Carries a worm beside its wheel and closes the gear room. Datum: the worm's axis at mid-thread; x toward its tail, y toward the wheel, z up.

- Worm, 20 mm outside, fitted complete. Bearings: 24 mm outside at x = -54.5 to -42.5, taking thrust; 21 mm at 44 to 49, floating. An M26 x 1 nut, threaded from -65.5 to -58.5, clamps the first.
- Wheel: tip radius 91 mm about y = 99, 10 mm thick.
- Base: face at y = 16, wall at x = 64.6. At z = -18 it has M6 threads (x = ±53) and 4 mm dowels (x = ±30) standing out 16 mm.
- Between them: a wedge, z = -27 to -9, 6 mm thick at x = 0, growing 1:40 toward +x. It moves the housing 0.125 mm either way.
- Bench z = -30; table z = 18.5. Gaps under 1.5 mm.
- Thrust 222 N, stall 1,200 N. 400 a year.

The worm's two bearing seats must share one axis, so both are bored from the motor end in one set-up. The block is milled from 6061-T6, 128 x 30.7 x 47.7 mm, and anodised with the fits masked.

From that end the bore has an M26 x 1 thread, a 24.02 mm seat with a shoulder at x = -42.5, then 21.02 mm right through. The worm's 20 mm thread passes this bore, and the tail bearing can float in it.

A window 80 x 14 mm and 9 mm deep lets the wheel in. The wheel is 73 mm wide where it crosses the back face and stops 1.3 mm short of the window's full depth. There the bore is 16 mm high, so the window has no floor: it opens into the bore, and the teeth reach the worm.

The back has a seat milled at 1:40 for the wedge. Above it, the face stands 0.3 mm off the base, which closes the gear room and leaves room to adjust. Dowel holes of 4.04 mm guide the sliding. M6 screws in counterbores 7 mm deep clamp it by friction. The block stays 0.3 mm off the bench.

The model, in OpenSCAD:

```openscad
// Worm housing. The origin is the middle of the worm.

$fn = 96;
eps = 0.01;

CLEAR_6 = 6.6;
CBORE_6 = 11;
POINT = 140;  // carbide drills
EDGE = 0.5;
LIFT = 0.3;  // the housing clears the bench, so that only the base bears on it
CENTRES = 99;
WORM_Y = -CENTRES;
WORM_Z = 30;
BASE_H = 48;
NOTCH_Y = -83;
HOUSING_X = 64;
HOUSING_FRONT = -114;
HOUSING_R = 3;
SEAM = 0.3;
HOUSING_BACK = NOTCH_Y - SEAM;
SIDE_X = 53;
SIDE_Z = 12;
SIDE_SINK = 7;
DOWEL_X = 30;
DOWEL_D = 4;
DOWEL_LEN = 24;
DOWEL_IN = 8;
DOWEL_PLAY = 0.04;
GUIDE_HOLE = DOWEL_LEN - DOWEL_IN + 1;
WINDOW_W = 80;
WINDOW_H = 14;
WINDOW_R = 4.5;
WINDOW_DEPTH = 9;
BRG_OD = 24;
BRG_W = 6;
TAIL_OD = 21;
BRG_SEAT = BRG_OD + 0.02;
TAIL_SEAT = TAIL_OD + 0.02;
LEAD_IN = 0.3;
NUT_D = 26;
NUT_PITCH = 1;
NUT_OUT = 1.5;
NUT_LEN = 11;
NUT_TAP = 8;
MOUTH_D = NUT_D - NUT_PITCH;
MOUTH_DEPTH = NUT_TAP + 2 * NUT_PITCH;
PAIR_X = -HOUSING_X - NUT_OUT + NUT_LEN;
NEAR_X = PAIR_X + 2 * BRG_W;  // the shoulder of worm and housing
GIB_T = 6;
GIB_TAPER = 40;
GIB_H = 18;
GIB_ROOF = SIDE_Z + GIB_H / 2 + 0.5;

// A solid of revolution about z, from [diameter, z] corners.
module turned(profile) {
    rotate_extrude() polygon([for (p = profile) [p[0] / 2, p[1]]]);
}

// A drilled hole with its point, below z = 0.
module drilled(d, depth) {
    turned([[0, eps], [d, eps], [d, -depth], [0, -depth - d / 2 / tan(POINT / 2)]]);
}

// A counterbored hole of length depth, below z = 0.
module counterbored(d, bore_d, sink, depth) {
    translate([0, 0, -depth - eps]) cylinder(d = d, h = depth + 2 * eps);
    translate([0, 0, -sink]) cylinder(d = bore_d, h = sink + eps);
}

function gib_thickness(x) = GIB_T + x / GIB_TAPER;

// The gib's outline from x = start to end; y = 0 lies on the base.
function wedge(start, end) =
    [[start, 0], [end, 0], [end, -gib_thickness(end)], [start, -gib_thickness(start)]];

MOUTH_X = MOUTH_DEPTH - HOUSING_X;
WORM_BORE = [
    [NUT_D, -HOUSING_X - eps], [NUT_D, NUT_TAP - HOUSING_X],
    [MOUTH_D, NUT_TAP - HOUSING_X], [MOUTH_D, MOUTH_X],
    [BRG_SEAT, MOUTH_X + (MOUTH_D - BRG_SEAT) / 2], [BRG_SEAT, NEAR_X],
    [TAIL_SEAT + 2 * LEAD_IN, NEAR_X], [TAIL_SEAT, NEAR_X + LEAD_IN],
    [TAIL_SEAT, HOUSING_X + eps]
];

front = HOUSING_FRONT - WORM_Y;
back = HOUSING_BACK - WORM_Y;
bottom = LIFT - WORM_Z;
top = BASE_H - WORM_Z;

// The block, chamfered around its front face and rounded along the top front edge.
module body() {
    c = 2 * EDGE;
    intersection() {
        hull() {
            translate([-HOUSING_X, front + c, bottom])
                cube([2 * HOUSING_X, back - front - c, top - bottom]);
            translate([-HOUSING_X + c, front, bottom + c])
                cube([2 * (HOUSING_X - c), c, top - bottom - 2 * c]);
        }
        rotate([90, 0, 90])
            linear_extrude(2 * HOUSING_X + 2 * eps, center = true)
                hull() {
                    translate([front + HOUSING_R, top - HOUSING_R]) circle(HOUSING_R);
                    polygon([[front, bottom - eps], [back + eps, bottom - eps], [back + eps, top]]);
                }
    }
}

module window() {
    translate([0, back + eps, 0])
        rotate([90, 0, 0])
            linear_extrude(WINDOW_DEPTH + eps)
                offset(r = WINDOW_R)
                    square([WINDOW_W - 2 * WINDOW_R, WINDOW_H - 2 * WINDOW_R], center = true);
}

module gib_seat() {
    translate([0, NOTCH_Y - WORM_Y, -WORM_Z])
        linear_extrude(GIB_ROOF)
            polygon(wedge(-HOUSING_X - eps, HOUSING_X + eps));
}

module housing() {
    difference() {
        body();
        rotate([0, 90, 0])
            turned(concat([[0, -HOUSING_X - eps]], WORM_BORE, [[0, HOUSING_X + eps]]));
        window();
        gib_seat();
        for (s = [-1, 1]) {
            translate([s * SIDE_X, front, SIDE_Z - WORM_Z])
                rotate([90, 0, 0])
                    counterbored(CLEAR_6, CBORE_6, SIDE_SINK, back - front);
            translate([s * DOWEL_X, back, SIDE_Z - WORM_Z])
                rotate([-90, 0, 0])
                    drilled(DOWEL_D + DOWEL_PLAY, GUIDE_HOLE);
        }
    }
}

housing();
```
